Four upright guides keep the lifting frame of a warehouse robot level and square while it carries a 1,000 kg stand. Heights are from the top of the base plate.
- The lowest 60 mm is held in a steel socket on the base, open to a screw from below.
- A dry, PTFE-lined bush, 25 mm long, slides on the guide. Its top is at 142 mm with the frame lowered and 202 mm with it raised.
- The lowered deck's underside is at 221 mm, directly above.
- When the robot brakes at 1.3 m/s², the load pushes sideways with 1.4 kN. Play in the bushes may leave two guides to share it.
- The stand may sit 100 mm off centre. The lift's links lean on the way up, and at 33 mm of lift they then push the frame sideways with 2.3 kN, again on as few as two guides. The robot stands still meanwhile.
- The hall is dusty and the bush gets no oil.
- 6,000 a year.

A dry bush wants a hard, smooth partner, and bought shafting, hardened and ground to h6, already is one. At 6,000 a year it only needs cutting off, facing, chamfering and tapping.

The worst case for strength comes on the way up, at 33 mm of lift: 1,150 N on one rod at the bush's middle, 102.5 mm above the socket. That is 118 N m. A 25 mm rod has a section modulus of 1,534 mm³, so it sees 77 MPa. It bends furthest when the robot brakes with the frame raised: 700 N, 129.5 mm above the socket, move it about 0.13 mm at the bush.

The length is 214 mm. The rod ends 12 mm above the raised bush, so the bush never rides over the end, and 7 mm below the lowered deck.

The foot has an M8 thread, 16 mm deep, in the shaft's soft core; a screw from below holds the rod down in its socket. Chamfers of 0.5 mm at both ends help the rod into the socket and the bush over its top.

The model, in CadQuery:

```python
"""Guide rod. Ground shaft, h6."""

import math
import cadquery as cq

ROD_D, ROD_L = 25, 214
PITCH = {3: 0.5, 4: 0.7, 5: 0.8, 6: 1, 8: 1.25, 10: 1.5, 12: 1.75, 16: 2}


def tan(degrees):
    return math.tan(math.radians(degrees))


def turned(profile):
    """Revolves (radius, z) points about z."""
    return cq.Workplane("XZ").polyline(profile).close().revolve(360, (0, 0), (0, 1))


d = ROD_D
length = ROD_L
threads = (8,)

bar = cq.Workplane("XY").circle(d / 2).extrude(length).edges("%CIRCLE").chamfer(0.5)
for m, end, into in zip(threads, (0, length), (1, -1)):
    core = round(m - PITCH[m] + 0.01, 1) / 2
    profile = [
        (0, 0),
        (m / 2, 0),
        (m / 2, 2 * m),
        (core, 2 * m),
        (core, 2 * m + 5),
        (0, 2 * m + 5 + core * tan(20)),
    ]
    bar = bar.cut(turned([(r, end + into * z) for r, z in profile]))

result = bar
```
